A filter drier of 0.4 kg, brazed into a chiller's liquid line beside a compressor that runs at 48 turns a second, needs a firm support on the deck. From the point on the deck below the drier's middle, its level axis is 88 mm up, its body is 54 mm in diameter and reaches 43 mm each way, a clip with a 9 mm band draws it down 11 mm toward the outlet, and two M6 nuts in the deck lie 54 mm toward the outlet and 17 mm to either side. One of the compressor's rubber mounts, 32 mm in diameter and 37 mm high with its bolt, stands 40 mm toward the compressor and 14 mm toward the drier's inlet; the product sells 400 a year.

The pipes alone would let the drier shake with the compressor, so the bracket ties it to the deck. With it, the liquid line's lowest natural frequency is estimated at 60 Hz against the compressor's 48 Hz, which is still to be tested.

It is a Z of 3 mm galvanised sheet, 58 mm wide, laser cut and bent. The shelf's top is 61 mm above the deck, so the drier rests on it without bending its pipes.

The foot points away from the drier. Folded back underneath, its corner would run into the compressor's mount. Pointing outward, it also puts the bolts 11 mm past the end of the drier's body, where a spanner reaches them from above.

Two slots of 12 × 4 mm let the clip's band pass under the shelf. The 28 mm of metal between them is narrower than the drier, so the band pulls down on both sides.

The model, in FreeCAD:

```python
"""Drier bracket. Bolted to the deck; it carries the liquid line by the drier, which a clip through the two slots draws down on its shelf

z = 0 is the deck's top, and x runs toward the drier's outlet; x = 0 lies 32 mm that way from the point below the drier's middle.
"""

import FreeCAD as App
import Part
from FreeCAD import Vector

CLEAR_M6 = 7
STAND_T = 3
CASTOR_H, BASE_H = 105, 45
DECK = CASTOR_H + BASE_H
UPRIGHT_W = 58
UPRIGHT_FOOT = (6, 36)
UPRIGHT_HOLES = [(22, -17), (22, 17)]
RECEIVER_OUT = (-50, 238)
DRIER_D = 54
SHELF_L = 36
SHELF_CLIP = 21
SHELF_BRIDGE = 28
SHELF_SLOT = (12, 4)


def edges_at(shape, *centres):
    """The edges of the shape that have their middle at one of the points."""
    return [e for e in shape.Edges if any(e.CenterOfMass.isEqual(c, 1e-4) for c in centres)]


under = RECEIVER_OUT[1] - DRIER_D / 2 - STAND_T - DECK
top = under + STAND_T
foot = UPRIGHT_FOOT[1]

# The section of the sheet, with sharp bends
section = [
    (-SHELF_L, under), (-STAND_T, under), (-STAND_T, 0), (foot, 0),
    (foot, STAND_T), (0, STAND_T), (0, top), (-SHELF_L, top),
]
points = [Vector(x, -UPRIGHT_W / 2, z) for x, z in section]
bracket = Part.Face(Part.makePolygon(points + points[:1])).extrude(Vector(0, UPRIGHT_W, 0))

# Bent to an inside radius of one thickness
inside = edges_at(bracket, Vector(-STAND_T, 0, under), Vector(0, 0, STAND_T))
bracket = bracket.makeFillet(STAND_T, inside)
outside = edges_at(bracket, Vector(0, 0, top), Vector(-STAND_T, 0, 0))
bracket = bracket.makeFillet(2 * STAND_T, outside)

ends = edges_at(bracket, *[
    Vector(x, y, z)
    for x, z in ((-SHELF_L, under + STAND_T / 2), (foot, STAND_T / 2))
    for y in (-UPRIGHT_W / 2, UPRIGHT_W / 2)
])
bracket = bracket.makeFillet(STAND_T, ends)

cuts = [Part.makeCylinder(CLEAR_M6 / 2, 10, Vector(x, y, -5)) for x, y in UPRIGHT_HOLES]

slot_l, slot_w = SHELF_SLOT
for s in (-1, 1):
    y = s * (SHELF_BRIDGE + slot_w) / 2
    slot = Part.makeBox(slot_l, slot_w, STAND_T, Vector(-SHELF_CLIP - slot_l / 2, y - slot_w / 2, under))
    corners = [e for e in slot.Edges if e.BoundBox.ZLength > STAND_T / 2]
    cuts.append(slot.makeFillet(1, corners))

result = bracket.cut(cuts)
Part.show(result)
```
